- Carries a round magnet, 6 mm across and 3 mm thick, on the rear end of a motor's shaft, for an angle sensor.
- Datum: the motor's fixed rear face, z = 0.
- Shaft nut, turning: hexagon 17 mm across flats, z = 0 to 3. The 15 mm shaft ends flush with it.
- Sensor chip: its face is at z = 10, on the axis. The best gap to the magnet lies between 1 and 3 mm and is found at assembly.
- A fixed plate with a 27 mm hole surrounds the holder.
- Up to 1,800 rpm and 80 °C. The magnet must not slip round on the shaft.
- Quantity: six a year.

The nut's hexagon is a ready-made key. A socket 17.2 mm across flats and 2.4 mm deep fits over it and is bonded; it stops 0.6 mm short of the motor's fixed face, so nothing rubs.

The body is 25 mm across, which leaves 1 mm to the plate's hole, and 8.4 mm long, so its end lies 1 mm from the chip. The magnet's pocket is 5 mm deep for a 3 mm magnet. Four 0.5 mm shims fill the rest. Leaving some out before the magnet is bonded opens the gap in steps, up to 3 mm.

ASA stands the shaft's heat and doesn't disturb the magnet's field. The holder prints with the magnet's side on the bed, in 0.1 mm layers, because the web between pocket and hexagon is only 1 mm thick.

The model, in build123d:

```python
"""Magnet holder. Keyed on the motor's shaft nut; carries the encoder magnet.

Here z = 0 is the holder's open end at the nut, 0.6 mm behind the motor's fixed face; z points to the sensor chip.
"""

from build123d import *

FRONT_LEN = 17
GEAR_LEN = 13
HOUSING_LEN = 37
X_HOUSING = FRONT_LEN + GEAR_LEN
X_CAP = X_HOUSING + HOUSING_LEN
LEAD_IN = 0.5  # chamfer at the mouth of the magnet's pocket
SEAM = 0.3  # edge break of the holder's ends
PUSH = 0.2
MOTOR_LEN = 29
MOUNT_T = 3  # the fixed plate, and as much again for a pad between it and the motor
X_MOTOR = X_CAP - 2 * MOUNT_T - MOTOR_LEN
NUT_AF, NUT_T, NUT_PHASE = 17, 3, 45
HOLDER_D, HOLDER_PROUD, HOLDER_GAP = 25, 3, 0.6
X_NUT = X_MOTOR + MOTOR_LEN
X_HOLDER, X_MAGNET_FACE = X_NUT + HOLDER_GAP, X_CAP + HOLDER_PROUD
MAGNET_D, MAGNET_H = 6, 3
SHIMS = 4
SHIM_T = 0.5
UP = (Align.CENTER, Align.CENTER, Align.MIN)


def section(*points):
    """Half section through (radius, height) points, to be revolved about Z."""
    with BuildSketch(Plane.XZ) as sketch:
        with BuildLine():
            Polyline(*points, close=True)
        make_face()
    return sketch.sketch


def seat(d, mouth, floor):
    """Half section of a round seat with its lead-in."""
    way = 1 if floor > mouth else -1
    return section((0, mouth), (d / 2 + LEAD_IN, mouth), (d / 2, mouth + way * LEAD_IN), (d / 2, floor), (0, floor))


length = X_MAGNET_FACE - X_HOLDER
with BuildPart() as holder:
    Cylinder(HOLDER_D / 2, length, align=UP)
    with BuildSketch():
        RegularPolygon((NUT_AF + PUSH) / 2, 6, major_radius=False, rotation=NUT_PHASE)
    extrude(amount=NUT_T - HOLDER_GAP, mode=Mode.SUBTRACT)
    chamfer(holder.edges().group_by(Axis.Z)[0] + holder.edges().group_by(Axis.Z)[-1], SEAM)
    revolve(seat(MAGNET_D + PUSH, length, length - MAGNET_H - SHIMS * SHIM_T), Axis.Z, mode=Mode.SUBTRACT)

result = holder.part
```
